At the foot of each drone leg we need a joint to the skid. 400 a year.

Datum: the skid's axis below the leg. The skid is a 20 mm aluminium tube that runs straight through. The leg, a 25 mm tube with a 1 mm wall, meets it at a right angle and leans 20° from vertical; its end stands 12.6 mm from the datum. The ground is 22 mm below the skid's axis, and the next part on the skid begins 96 mm away.

A full landing brings 62 J into the undercarriage, often on one corner first, and the aircraft gets dragged over concrete. The joint must hold both tubes against turning and sliding, and come apart with hand tools when a tube is bent. It sees water, mud and air up to 45 °C.

The joint wraps two crossing tubes and gets knocked, so I want a tough piece with even walls. Glass-filled nylon, PA6-GF30, suits that, and 400 a year of a shape that is slow to mill justifies a mould.

Walls are 2.6 mm round both tubes. The body is 46 mm long on the skid and reaches 44 mm up the leg, which leaves a socket 31 mm deep. The leg's end stands on a ledge, so landing loads press on plastic and don't rely on the clamp's grip on the leg. The screws still take a share: the skid is pushed up into its split bore and forces each half outward with about a third of the load, which the screws and the plastic under the skid hold together.

A slit runs from the skid's bore up through the socket. Four M3 screws with nuts, through ears on both sides of the leg, close it on both tubes at once.

The faces have 1.5° of draft and the slit widens upward, so that the tool's slides draw. Tapered holes would grip badly, so both seats are bored parallel after moulding, to 20.1 and 25.1 mm.

CAD program (CadQuery, mm):

```python
"""Skid tee."""

from itertools import product as pairs
import cadquery as cq

SEAT_PLAY = 0.1
CLEAR = {3: 3.4, 4: 4.5, 5: 5.5, 6: 6.6}  # ISO 273, medium
SLIT = 1.5
LEAD_IN = 0.5
LEG_D = 25
SKID_D = 20
TEE_WALL, TEE_H, TEE_L, TEE_EAR, TEE_BOLTS = 2.6, 44, 46, 3.6, list(pairs((-18.5, 18.5), (16.5, 39.5)))


def seat(d, depth):
    """A hole for a tube, pin or bearing, chamfered at its mouth."""
    r, mouth = d / 2, TEE_L / 2
    return (
        cq.Workplane("XY")
        .polyline([(mouth - depth - 1, 0), (mouth + 1, 0), (mouth + 1, r + LEAD_IN + 1),
                   (mouth - LEAD_IN, r), (mouth - depth - 1, r)])
        .close()
        .revolve(360, (0, 0, 0), (1, 0, 0))
    )


TEE_STEP = SKID_D / 2 + TEE_WALL  # the leg stands on this


def tee_slit():
    """From the skid's axis up past the leg's socket, widening for the mould."""
    return (
        cq.Workplane("YZ")
        .polyline([(0, -SLIT / 2), (2 * TEE_H, -1.1 * SLIT), (2 * TEE_H, 1.1 * SLIT), (0, SLIT / 2)])
        .close()
        .extrude(TEE_L, both=True)
    )


def tee_socket(d):
    """The room for a leg, chamfered at its mouth."""
    r = d / 2
    return (
        cq.Workplane("XY")
        .polyline([(0, 0), (LEG_D / 2 - 3.2, 0), (LEG_D / 2 - 3, TEE_STEP), (r, TEE_STEP), (r, TEE_H - LEAD_IN),
                   (r + LEAD_IN, TEE_H), (r + LEAD_IN, 2 * TEE_H), (0, 2 * TEE_H)])
        .close()
        .revolve(360, (0, 0, 0), (0, 1, 0))
    )


def tee_body():
    leg = LEG_D / 2 + TEE_WALL
    skid_sleeve = cq.Workplane("YZ", origin=(-TEE_L / 2 - 1, 0, 0)).circle(TEE_STEP).extrude(TEE_L + 2)
    leg_sleeve = (
        cq.Workplane("XY")
        .polyline([(0, 0), (TEE_STEP - 0.5, 0), (leg, TEE_STEP - 1), (leg, TEE_H + 1), (0, TEE_H + 1)])
        .close()
        .revolve(360, (0, 0, 0), (0, 1, 0))
    )
    (x, low), (_, high) = TEE_BOLTS[2:]
    low_ears = (
        cq.Workplane("XY")
        .moveTo(x + 4, 0)
        .lineTo(x + 4, low)
        .tangentArcPoint((x, low + 4), relative=False)
        .lineTo(-x, low + 4)
        .tangentArcPoint((-x - 4, low), relative=False)
        .lineTo(-x - 4, 0)
        .close()
        .extrude(TEE_EAR, both=True, taper=1.5)
    )
    high_ears = cq.Workplane("XY").center(0, high).slot2D(2 * x + 8, 8).extrude(TEE_EAR, both=True, taper=1.5)
    envelope = (
        cq.Workplane("XY")
        .center(0, (TEE_H - 20) / 2)
        .rect(TEE_L, TEE_H + 20)
        .extrude(20, both=True, taper=1.5)
    )
    bolts = cq.Workplane("XY").pushPoints(TEE_BOLTS).circle(CLEAR[3] / 2).extrude(10, both=True)
    return (
        skid_sleeve
        .union(leg_sleeve)
        .union(low_ears)
        .union(high_ears)
        .intersect(envelope)
        .cut(bolts)
    )


def make_skid_tee():
    """Wraps the skid, which runs along x, and is split up the leg, which runs along y."""
    return (
        tee_body()
        .cut(seat(SKID_D + SEAT_PLAY, TEE_L))
        .cut(tee_socket(LEG_D + SEAT_PLAY))
        .cut(tee_slit())
    )


result = make_skid_tee()
```
